We need a wheel for the third shaft of a servo's gear train, fixed to a hardened pinion whose ground shank is 7.02 mm across, 3.5 mm long and bored 4 mm. It is driven at 13.2 mm centres by a steel pinion of 10 teeth, module 0.6, profile shift +0.4, whose face spans the shank's length and 0.7 mm below it. An output shaft 9.2 mm thick stands 16 mm from the axis, and another gear turns 0.7 mm under the shank's step. At stall the wheel passes 0.76 N·m, in grease, at speeds up to 176 rpm. Annual quantity: 20,000.

Centres of 13.2 mm with a 10-tooth pinion give 34 teeth, shifted in by 0.4 to match. The tips are 21.1 mm across and pass the output shaft with 0.8 mm to spare.

The tooth load is 0.76 ÷ 0.0102 = 75 N. Over a 3.5 mm face the contact stress is a little over 1,000 MPa at stall, so the wheel is 16MnCr5, hobbed and then case-hardened. It is a plain disc as thick as the shank is long, which can be hobbed straight through.

The bore is ground to 7.00 mm after hardening, so it is true to the teeth and grips the shank by 0.02 mm. That makes about 178 MPa of pressure and, at a friction of 0.12 over 3 mm, holds about 4.9 N·m. This is six times the load, so no key is needed. Both mouths are broken by 0.2 mm for pressing.

CAD program (CadQuery, mm):

```python
"""Third wheel."""

import math
import cadquery as cq

MESH_3 = (0.6, 10, 34, 0.03)
PRESSURE_ANGLE, SHIFT, PINION_BACKLASH = 20, 0.4, 0.01  # pinions are shifted out, wheels in; the wheel takes the rest of the backlash
BREAK = 0.2
THIRD_SHANK_D = 7
THIRD_WHEEL_W = 3.5


def wheel_of(mesh):
    return mesh[0], mesh[2], -SHIFT, mesh[3] - PINION_BACKLASH


def tip_d(module, teeth, shift):
    return module * (teeth + 2 + 2 * shift)


def polar(radius, degrees):
    return radius * math.cos(math.radians(degrees)), radius * math.sin(math.radians(degrees))


def gear_outline(module, teeth, shift, backlash, angle=PRESSURE_ANGLE):
    """Involute teeth, 2.25 modules deep, with one tooth on +x."""
    alpha, pitch_r = math.radians(angle), module * teeth / 2
    base_r, tip_r = pitch_r * math.cos(alpha), tip_d(module, teeth, shift) / 2
    root_r = tip_r - 2.25 * module
    thickness = module * (math.pi / 2 + 2 * shift * math.tan(alpha)) - backlash

    def half_tooth(r):
        roll = math.acos(min(base_r / r, 1))
        return math.degrees(thickness / 2 / pitch_r + math.tan(alpha) - alpha - math.tan(roll) + roll)

    start_r = max(base_r, root_r)
    radii = [start_r + (tip_r - start_r) * share for share in (0, 0.15, 0.4, 0.7, 1)]
    outline = cq.Workplane("XY").moveTo(*polar(root_r, -half_tooth(root_r)))
    for k in range(teeth):
        middle, following = k * 360 / teeth, (k + 1) * 360 / teeth
        rising = [polar(r, middle - half_tooth(r)) for r in radii]
        falling = [polar(r, middle + half_tooth(r)) for r in reversed(radii)]
        if root_r < base_r:
            outline = outline.lineTo(*rising[0])
        outline = (
            outline.spline(rising[1:], includeCurrent=True)
            .threePointArc(polar(tip_r, middle), falling[0])
            .spline(falling[1:], includeCurrent=True)
        )
        if root_r < base_r:
            outline = outline.lineTo(*polar(root_r, middle + half_tooth(root_r)))
        outline = outline.threePointArc(
            polar(root_r, (middle + following) / 2), polar(root_r, following - half_tooth(root_r))
        )
    return outline.close()


def bore_section(diameter, length):
    """Half the section of a bore with both mouths broken, for a revolve about z."""
    r = diameter / 2
    return (
        cq.Workplane("XZ")
        .polyline([(0, 0), (r + BREAK, 0), (r, BREAK), (r, length - BREAK), (r + BREAK, length), (0, length)])
        .close()
    )


bore = bore_section(THIRD_SHANK_D, THIRD_WHEEL_W).revolve(360, (0, 0, 0), (0, 1, 0))
wheel = gear_outline(*wheel_of(MESH_3)).extrude(THIRD_WHEEL_W).cut(bore)

result = wheel
```
